- Opens, throttles and shuts the propane in a hand-turned burner tap. It must stay where it is set.
- Datum: z along the tap, outward.
- Seat: the edge of a 3.5 mm bore at z = 10.5. Gas arrives sideways between z = 12 and 16, in a 6.4 mm bore. The jet downstream is 1.4 mm and should set the full flow.
- Body thread M6 × 0.75 from z = 16.2 to 22.2; then a smooth 6.4 mm bore to z = 29.2.
- Stem seal: O-ring 4.5 × 1.2, running in that bore.
- A gland nut's inner face at z = 30, with a 5.1 mm hole, must stop the needle from coming out.
- Knob: back face at z = 35.5 when shut, square socket 4.1 at the mouth and 7.8 deep, held by an M2 × 6 screw on the axis.
- 37 mbar, outdoors, about 65 °C; 20,000 a year.

Cone, thread and seal must share one axis, so the needle is turned from C360 brass bar with those three cut in one chucking.

The cone has a half angle of 20 degrees and runs from 2.8 to 4.4 mm, so it closes on the seat's edge partway up. One turn lifts it 0.75 mm and opens about 2.6 mm², already more than the jet's 1.5. Fine control therefore lies in the first turn.

The O-ring sits in a 4.5 mm groove between two 6.3 mm lands. In the 6.4 mm bore it is squeezed by a fifth, and its friction helps to hold the setting. The groove's edges are broken, and a cone on the outer land leads the ring on. That land ends at z = 27.5, so it meets the gland nut after 2.5 mm, or 3.3 turns.

Outside, a 5 mm stem is milled to a 4 mm square for the knob, with an M2 thread in its end.

The part in FreeCAD (millimetres):

```python
"""Needle."""

from math import radians, tan

import FreeCAD as App
import Part
from FreeCAD import Vector

SEAT_D = 3.5
SEAT_Z = 10.5
SPINDLE_D = 6
SEAL_D = 4.5
SEAL_EDGE = 0.15
SEAL_LEAD = 0.5
BOX_D = 6.4
PLAY = 0.1
STEM_D, STEM_END = 5, 43.3
STEM_FLATS, FLATS_Z, COLLAR, SHANK_D, TIP_D, CONE_ANGLE = 4, 35, (13.2, 22.3), 4.4, 2.8, 20
SEAL_LANDS = [(23.5, 24.5), (26.2, 27.5)]  # the O-ring lies between them; the outer one stops on the gland nut
TIP_Z = SEAT_Z - (SEAT_D - TIP_D) / 2 / tan(radians(CONE_ANGLE))
CONE_Z = SEAT_Z + (SHANK_D - SEAT_D) / 2 / tan(radians(CONE_ANGLE))
KNOB_SCREW_D = 2
KNOB_SCREW_BORE = 1.6
KNOB_THREAD = 5.5
KNOB_PILOT = 7
DRILL_POINT = 1 / tan(radians(59))


def turned(*points):
    """A solid of revolution about z, from (radius, z) points."""
    outline = [Vector(r, 0, z) for r, z in points]
    profile = Part.Face(Part.makePolygon(outline + outline[:1]))
    return profile.revolve(Vector(0, 0, 0), Vector(0, 0, 1), 360)


def drilled(diameter, mouth, floor):
    """A hole drilled down z, with the drill's point below its floor."""
    return turned((0, mouth), (diameter / 2, mouth), (diameter / 2, floor), (0, floor - diameter / 2 * DRILL_POINT))


def square(side, height):
    """A square bar about z, standing on the start of the flats."""
    return Part.makeBox(side, side, height, Vector(-side / 2, -side / 2, FLATS_Z))


stem, collar, shank, land, groove = STEM_D / 2, SPINDLE_D / 2, SHANK_D / 2, (BOX_D - PLAY) / 2, SEAL_D / 2
(front, inner), (outer, back) = SEAL_LANDS
needle = turned((0, TIP_Z), (TIP_D / 2, TIP_Z), (shank, CONE_Z), (shank, COLLAR[0]), (collar - 0.5, COLLAR[0]), (collar, COLLAR[0] + 0.5),
                (collar, COLLAR[1]), (stem, COLLAR[1]), (stem, front), (land, front),
                (land, inner - SEAL_EDGE), (land - SEAL_EDGE, inner), (groove, inner), (groove, outer), (land - SEAL_EDGE, outer), (land, outer + SEAL_EDGE),
                (land, back - SEAL_LEAD), (land - SEAL_LEAD * tan(radians(30)), back), (stem, back), (stem, STEM_END - 0.3), (stem - 0.3, STEM_END), (0, STEM_END))

flats = square(STEM_FLATS + 4, STEM_END - FLATS_Z).cut(square(STEM_FLATS, STEM_END - FLATS_Z))
thread = Part.makeCylinder(KNOB_SCREW_D / 2, KNOB_THREAD, Vector(0, 0, STEM_END - KNOB_THREAD))

result = (
    needle
    .cut(flats)
    .cut(drilled(KNOB_SCREW_BORE, STEM_END, STEM_END - KNOB_PILOT))
    .cut(thread)
)
Part.show(result)
```
